500 of these a year: the piece that carries a patient's foot support from the lower end of a mechanical leg. The leg runs outside the patient's own leg, so the foot sits to one side of it.

The datum is the leg's axis at the level of the support's underside. The leg ends there in a steel bar with a collar, 61 mm wide across the machine and 36 mm deep. The foot support is a 3 mm steel tray, 130 mm wide, centred 145 mm inboard. It reaches from 250 mm ahead of the datum to 40 mm behind it.

The worst load is 1000 N down, 145 mm inboard and 60 mm ahead, as a patient stands on one foot. Stay within 20 mm below the tray, because the foot swings close over the floor. Left and right legs are mirror images.

Height is short and the load is well off to one side, so this is a flat plate in bending. I cut it by laser from 12 mm S355, which uses 12 of the 20 mm allowed. A flat piece also serves the other leg when turned over.

The moment is highest at the collar's inboard edge: 1000 N x 0.1145 m = 115 N m. The plate is about 74 mm wide there, which gives 64 MPa if the whole width works. It flares forward from the collar because the load sits 60 mm ahead as well. That adds a twist of 1000 N x 0.060 m = 60 N m, and the collar grips only 36 mm of the width. If those 36 mm took everything, bending would give 133 MPa and the twist 43 MPa in shear, together about 150 MPa. S355 yields at 355 MPa, so 12 mm bears a patient who stands on one foot.

It isn't enough for years of walking. Each step puts about 500 N on the tray, half the weight of a 100 kg patient, and the collar's weld ends at this edge, on the upper face, which is stretched. On the same 36 mm that is about 75 MPa, and steel beside such a weld bears only about 52 MPa for many millions of steps. The plate must become 15 mm thick: bending is then 42 MPa and the twist 15 MPa in shear, together about 49 MPa, and it still fits in the 20 mm.

Under the tray it spreads to a pad that reaches from 8 to 100 mm ahead of the axis and 185 mm inboard, so the thin floor is held round the point of load. A 62 x 56 mm window in that pad saves about 0.3 kg on a part that swings with every step. Round the collar there is a margin for the weld. The cut edges are tumbled.

The part in FreeCAD (millimetres):

```python
"""Foot arm, as it lies on the left leg: -x is inboard, -y ahead.

The origin is on the leg's axis at mid-thickness, 6 below the tray's underside.
"""

import math

import FreeCAD as App
import Part
from FreeCAD import Vector

LEG_X = 275
FOOT_X = 130 - LEG_X
FOOT_ARM_T = 12


def outline(*points):
    """A polygon of (x, y, corner radius)."""
    corners = [Vector(x, y, 0) for x, y, r in points]
    arcs = []
    for i, corner in enumerate(corners):
        radius = points[i][2]
        back = (corners[i - 1] - corner).normalize()
        ahead = (corners[(i + 1) % len(corners)] - corner).normalize()
        inward = (back + ahead).normalize()
        half = back.getAngle(ahead) / 2
        setback = radius / math.tan(half)
        arcs.append((
            corner + back * setback,
            corner + inward * (radius / math.sin(half) - radius),
            corner + ahead * setback,
        ))
    edges = []
    for i, (start, middle, end) in enumerate(arcs):
        edges.append(Part.LineSegment(arcs[i - 1][2], start).toShape())
        edges.append(Part.Arc(start, middle, end).toShape())
    return Part.Face(Part.Wire(edges))


def make_foot_arm():
    tip = FOOT_X - 40
    arm = outline((35, 23, 6), (-65, 23, 30), (-100, -8, 20), (tip, -8, 8), (tip, -100, 8), (-95, -100, 15), (-5, -32, 20), (35, -23, 6))
    x, y = FOOT_X + 4, -52
    window = outline((x - 31, y - 28, 10), (x + 31, y - 28, 10), (x + 31, y + 28, 10), (x - 31, y + 28, 10))  # lightens it
    thickness = Vector(0, 0, FOOT_ARM_T)
    arm = arm.extrude(thickness).cut(window.extrude(thickness))
    return arm.translated(Vector(0, 0, -FOOT_ARM_T / 2))


result = make_foot_arm()
Part.show(result)
```
